The reel sits on this tube, which also joins a fishing rod's front section to its handle. From the front mouth: a plug 26.9 mm across enters 68 mm, with a 1 mm fillet under its shoulder, and a 5 × 32 mm steel pin crosses it 64 mm deep, square to the plane of the reel and guides. A nut covers the first 11 mm outside. Two 13 mm nuts and a sliding 29 mm hood clamp reel feet 70 to 85 mm long against a fixed 29 mm hood at the handle; toes enter 6 mm. Nuts are M35 × 1.5, cut 0.1 mm over as room for anodising; hoods are 35.2 mm in bore, with 3 mm keys opposite the reel, reaching in to 15.95 mm radius. The handle is 40 mm across; its bore is 31 mm, 48 mm deep, with a 4 × 8 mm dowel 20 mm in, sunk 0.2 mm below the skin from one side, in line with the pin. Where the plug ends, bending reaches 111 N·m in use and 333 N·m at worst. Salt spray; 300 a year.

The hardware sets the length: 11 + 26 + 58 mm of nuts and hoods, plus 73 mm of exposed foot, makes 168. The barrel has 186 mm outside the handle, which leaves room for fingers. The thread is 78 mm long, because the shortest foot brings the nut back to 70.

The socket is 27 mm across and 69 mm deep, so the plug's shoulder seats first. Under the thread the modulus is about 1,950 mm³, so 333 N·m gives about 170 MPa. 6061-T6 yields at 240. The socket's floor is rounded to 3 mm, and the metal behind it stays solid to 98 mm, past the thread's end. From there an 18 mm bore saves weight.

A keyway 3.1 mm wide and 1.8 mm deep guides the hoods. The pin's hole is 4.98 mm for a press fit, and a 30.7 mm spigot leaves room for epoxy. It is turned, milled and hard anodised for its sliding fits. A 25 µm coat adds about 0.05 mm to the thread's pitch diameter, so the thread is cut 0.05 mm under.

CAD program (FreeCAD, mm):

```python
"""Barrel."""

from math import cos, radians, sin, tan

import FreeCAD as App
import Part
from FreeCAD import Vector

GLUE = 0.3  # play on the diameter of an epoxied seat
THREAD_D = 35
SOCKET_D = 27
PLUG_L = 68
SHOULDER_R = 1
SLOT_L = 8
BARREL_L = 186
SOCKET_L, SOCKET_FLOOR_R = PLUG_L + 1, 3  # behind the socket the barrel is solid, to past the thread's end
BARREL_BORE, BARREL_BORE_L = 18, 135  # drilled from the spigot's end, for lightness
LOCATING_HOLE_D = 4.98
LOCATING_PIN_DEPTH = PLUG_L - SLOT_L / 2
KEYWAY_W = 3.1
KEYWAY_DEPTH = 1.8
DOWEL_L = 8
DOWEL_HOLE_D = 4.1
DOWEL_SUNK = 0.2
DOWEL_AT = 20
DOWEL_HOLE_L, DRILL_POINT = DOWEL_SUNK + DOWEL_L, 118
HANDLE_SEAT_D, HANDLE_SEAT_L = 31, 48
SPIGOT_D, SPIGOT_L = HANDLE_SEAT_D - GLUE, HANDLE_SEAT_L - 1
HANDLE_D = 40


def dowel_hole():
    """The drill's shape, from the handle's skin inward."""
    r = DOWEL_HOLE_D / 2
    point = DOWEL_HOLE_L + r / tan(radians(DRILL_POINT / 2))
    profile = Part.makePolygon([
        Vector(0, -1, 0),
        Vector(r, -1, 0),
        Vector(r, DOWEL_HOLE_L, 0),
        Vector(0, point, 0),
        Vector(0, -1, 0),
    ])
    drill = Part.Face(profile).revolve(Vector(0, 0, 0), Vector(0, 1, 0), 360)
    return drill.translated(Vector(-BARREL_L - DOWEL_AT, -HANDLE_D / 2, 0))


r, spigot, bore, end = THREAD_D / 2, SPIGOT_D / 2, BARREL_BORE / 2, -BARREL_L - SPIGOT_L
floor_start = Vector(-SOCKET_L, SOCKET_D / 2 - SOCKET_FLOOR_R, 0)
floor_mid = floor_start + Vector(
    SOCKET_FLOOR_R * (1 - cos(radians(45))), SOCKET_FLOOR_R * sin(radians(45)), 0
)
floor_end = floor_start + Vector(SOCKET_FLOOR_R, SOCKET_FLOOR_R, 0)
floor_arc = Part.Arc(floor_start, floor_mid, floor_end).toShape()
outline = Part.makePolygon([
    floor_end,
    Vector(-SHOULDER_R, SOCKET_D / 2, 0),
    Vector(0, SOCKET_D / 2 + SHOULDER_R, 0),
    Vector(0, r - 1, 0),
    Vector(-1, r, 0),
    Vector(-BARREL_L, r, 0),
    Vector(-BARREL_L, spigot, 0),
    Vector(end + 1, spigot, 0),
    Vector(end, spigot - 1, 0),
    Vector(end, bore, 0),
    Vector(end + BARREL_BORE_L, bore, 0),
    Vector(end + BARREL_BORE_L, 0, 0),
    Vector(-SOCKET_L, 0, 0),
    floor_start,
])
profile = Part.Wire([floor_arc] + outline.Edges)
barrel = Part.Face(profile).revolve(Vector(0, 0, 0), Vector(1, 0, 0), 360)
keyway = Part.makeBox(
    2 * BARREL_L, KEYWAY_W, r, Vector(-BARREL_L, -KEYWAY_W / 2, KEYWAY_DEPTH - 2 * r)
)
locating_hole = Part.makeCylinder(
    LOCATING_HOLE_D / 2,
    2 * THREAD_D,
    Vector(-LOCATING_PIN_DEPTH, -THREAD_D, 0),
    Vector(0, 1, 0),
)

result = barrel.cut(keyway).cut(locating_hole).cut(dowel_hole())
Part.show(result)
```
